Our excavator model digs dry sand and fine gravel and carries 150 g in its bucket. Datum: the bucket's pivot, with the teeth pointing down; x away from the machine, z up. The mouth faces the machine.

The dipper's end is 13 mm wide, with a bush for a 3 mm pin. The push link, also 13 mm wide, acts at x 18, z 8 on another 3 mm pin, with up to 140 N. The bucket holds both pins, which are 20 mm long, and lets them be driven out. The teeth should be 65 to 85 mm from the pivot, the width at most 60 mm, and the struck contents at least 50 cm³. It turns through 163°. Ten a year, and customers will want spares.

The push link's 140 N on the ears is the hard load; the sand weighs 1.5 N. I print the bucket solid in PETG, on its back. In that position the layers cross the roof that carries the ears, which is the weak direction. So the roof is 4 mm thick, with the extra on the inside, while the sides are 2 mm.

The ears are 3.2 mm thick and 13.6 mm apart, which gives dipper and link 0.3 mm play a side. Their holes are reamed in line to 2.97 mm and grip the pins; a punch drives them out.

The shell is 52 mm wide, and 1 mm side cutters make it 54. The side view encloses about 13 cm², so 48 mm of inside width gives 62 cm³. Five teeth at 12.2 mm pitch reach 74.5 mm from the pivot. They are 4 mm wide and taper to the tip, and a bevelled lip plate ties them together.

The part in build123d (millimetres):

```python
"""Bucket, drawn in side view from its pivot: x away from the machine, y up (the brief's z), z to the machine's right."""

from build123d import *

PIN_SEAT = 2.97                           # reamed, grips a pin
SIDE_PLAY = 0.3
WALL = 2
DIPPER_HALF = 6.5
BUCKET_EAR = (18, 8)
EAR_HALF = 10
BUCKET_HALF, BUCKET_TEETH, TOOTH_PITCH, TOOTH_TIP = 26, 5, 12.2, (21, -71.5)
BUCKET_SIDE = [(8, 1, 2.5), (43, -5, 11), (49, -28, 18), (23, -64), (20, -62), (16, -40, 60)]
BUCKET_ROOF = 4                           # the plate that carries the ears is thicker than the shell, on the inside
UP = (Align.CENTER, Align.CENTER, Align.MIN)
CUT, KEEP = Mode.SUBTRACT, Mode.INTERSECT


def outline(points):
    """A flat shape through (x, y) corners; a third number rounds that corner."""
    with BuildSketch() as shape:
        Polygon(*[p[:2] for p in points], align=None)
        for x, y, *radius in points:
            if radius:
                fillet(shape.vertices().sort_by_distance((x, y, 0))[0], radius[0])
    return shape.sketch


def plate(points, z0, z1, mode=Mode.ADD):
    extrude(Plane.XY.offset(z0) * outline(points), z1 - z0, dir=(0, 0, 1), mode=mode)


def beam(points, x0, x1, mode=Mode.ADD):
    """A (y, z) outline from x0 to x1."""
    extrude(Plane.YZ.offset(x0) * outline(points), x1 - x0, dir=(1, 0, 0), mode=mode)


def posts(points, d, z0, z1, mode=Mode.ADD):
    """Bosses or holes along z, across the bucket."""
    with Locations(*[(x, y, min(z0, z1)) for x, y in points]):
        Cylinder(d / 2, abs(z1 - z0), align=UP, mode=mode)


ex, ey = BUCKET_EAR
with BuildPart() as tooth:
    plate([(22, -60.5), (TOOTH_TIP[0] - 0.5, TOOTH_TIP[1] + 0.5), (TOOTH_TIP[0] + 0.6, TOOTH_TIP[1]), (27.5, -60.5), (28, -56),
           (25.5, -55.5)], -2, 2)
    beam([(-50, -2.1), (-63, -2.1), (-73, -0.8), (-73, 0.8), (-63, 2.1), (-50, 2.1)], 15, 35, KEEP)
with BuildPart() as bucket:
    plate(BUCKET_SIDE, -BUCKET_HALF, BUCKET_HALF)
    plate([(5, -BUCKET_ROOF), (13, -BUCKET_ROOF), (41.7, -4.8 - BUCKET_ROOF, 9), (46.8, -27.5, 16), (21.3, -62.8), (5, -62.8)],
          WALL - BUCKET_HALF, BUCKET_HALF - WALL, CUT)
    for z in (BUCKET_HALF, -BUCKET_HALF - 1):                       # side cutters
        plate([(8.9, -1.5), (13, -1.5), (21, -43), (30, -51.5), (22.7, -62), (19.8, -61), (16.9, -43.5)], z, z + 1)
    plate([(21.7, -62.4), (28.8, -52.6), (27.7, -51.9), (22.1, -59.7)], WALL - BUCKET_HALF, BUCKET_HALF - WALL)     # bevelled lip plate
    with Locations(*[(0, 0, (k - (BUCKET_TEETH - 1) / 2) * TOOTH_PITCH) for k in range(BUCKET_TEETH)]):
        add(tooth.part)
    for z in (DIPPER_HALF + SIDE_PLAY, -EAR_HALF):
        top = z + EAR_HALF - DIPPER_HALF - SIDE_PLAY
        plate([(-1.5, 4.8), (ex, ey + 4.4), (ex + 3.5, ey + 2.8), (30, -3.5), (12, -2), (10, -3.8), (1, -4.9)], z, top)
        posts([(0, 0)], 10.2, z, top)
        posts([BUCKET_EAR], 9, z, top)
    posts([(0, 0), BUCKET_EAR], PIN_SEAT, -EAR_HALF, EAR_HALF, CUT)

result = bucket.part
```
